A stepper motor stands upright, shaft down, and drives a vertical screw beside it through a toothed belt. It needs a mount that also sets the belt's tension.

- Motor: NEMA 23, 57 mm square, 1.8 kg; pilot 38.1 mm, four 5.2 mm holes on a 47.14 mm square in a 5 mm flange; shaft 10 x 30 mm.
- Pulley: 28 mm long, 43 mm over its flanges; the belt's middle lies 18.5 mm from the hub's end.
- The belt runs 73.5 mm above the base plate, at 80 mm between shafts, and pulls with up to 230 N.
- Base plate: M6 threads, 32 mm apart along the belt and 144 mm across, centred under the motor.
- Room: a column's back is 40 mm from the motor's axis; braces on either side stand 182 mm apart.
- Yearly need: 80.

The mount is a hat bent from one 5 mm steel sheet: two feet, two walls and a top, with no welding. The top is 97 mm above the base. The pulley's hub can then start level with the top's underside, at 92, with 25 mm of shaft in it.

The belt pulls along the walls, in their stiff direction. At 73.5 mm up, 230 N makes 17 N m; two walls of 5 x 66 mm see about 2.3 MPa.

The top has a 38.2 mm bore for the motor's pilot and four M5 threads. The sheet's 5 mm gives them six turns, so no nuts are needed near the belt. The threads are tapped after bending.

Each foot has two slots, 18 x 7 mm, along the belt. They let the bridge shift 6 mm either way to tension it. The feet measure 164 mm over all, 9 mm clear of each brace.

The model, in FreeCAD:

```python
"""Motor bridge. Carries the tower's motor behind the column."""

import FreeCAD as App
import Part
from FreeCAD import Vector

MOTOR_BOLTS = 47.14
PILOT_BORE = 38.2
BRIDGE_T, BRIDGE_L, BRIDGE_H, BRIDGE_W, BRIDGE_FEET = 5, 66, 97, 110, 164
BRIDGE_BOLTS, BRIDGE_SLOT = (32, 144), 18
BOTH = (-1, 1)


def square(a, b=None, at=(0, 0)):
    """The four corners of a bolt pattern."""
    return [(at[0] + i * a / 2, at[1] + j * (b or a) / 2) for i in BOTH for j in BOTH]


def slot(length, width, depth, x, y):
    """An upright slot along X, centred on x, y, with its bottom at z = 0."""
    r = width / 2
    s = length / 2 - r
    a, b = Vector(x - s, y - r, 0), Vector(x + s, y - r, 0)
    c, d = Vector(x + s, y + r, 0), Vector(x - s, y + r, 0)
    outline = Part.Wire([
        Part.LineSegment(a, b).toShape(),
        Part.Arc(b, Vector(x + s + r, y, 0), c).toShape(),
        Part.LineSegment(c, d).toShape(),
        Part.Arc(d, Vector(x - s - r, y, 0), a).toShape(),
    ])
    return Part.Face(outline).extrude(Vector(0, 0, depth))


FLOOR_CLEAR = 7  # width of the slots in the feet, for M6 screws


def hat(thick, wide, high, feet, length):
    """A sheet folded to a hat, bent at an inside radius of one thickness."""
    outer, inner, end = wide / 2, wide / 2 - thick, feet / 2
    corners = [
        (-end, 0), (-inner, 0), (-inner, high - thick), (inner, high - thick), (inner, 0), (end, 0),
        (end, thick), (outer, thick), (outer, high), (-outer, high), (-outer, thick), (-end, thick),
    ]
    points = [Vector(-length / 2, y, z) for y, z in corners]
    section = Part.Face(Part.makePolygon(points + points[:1]))
    sheet = section.extrude(Vector(length, 0, 0))

    # outsides of the bends, then their insides
    for radius, heights in ((2 * thick, (0, high)), (thick, (thick, high - thick))):
        bends = []
        for edge in sheet.Edges:
            c = edge.CenterOfMass
            if abs(c.x) < 0.01 and abs(c.y) < outer + 0.01 and any(abs(c.z - z) < 0.01 for z in heights):
                bends.append(edge)
        sheet = sheet.makeFillet(radius, bends)
    return sheet


part = hat(BRIDGE_T, BRIDGE_W, BRIDGE_H, BRIDGE_FEET, BRIDGE_L)
cuts = [slot(BRIDGE_SLOT, FLOOR_CLEAR, BRIDGE_T, x, y) for x, y in square(*BRIDGE_BOLTS)]
cuts.append(Part.makeCylinder(PILOT_BORE / 2, BRIDGE_T, Vector(0, 0, BRIDGE_H - BRIDGE_T)))
for x, y in square(MOTOR_BOLTS):
    cuts.append(Part.makeCylinder(5 / 2, BRIDGE_T, Vector(x, y, BRIDGE_H - BRIDGE_T)))

result = part.cut(cuts).removeSplitter()
Part.show(result)
```
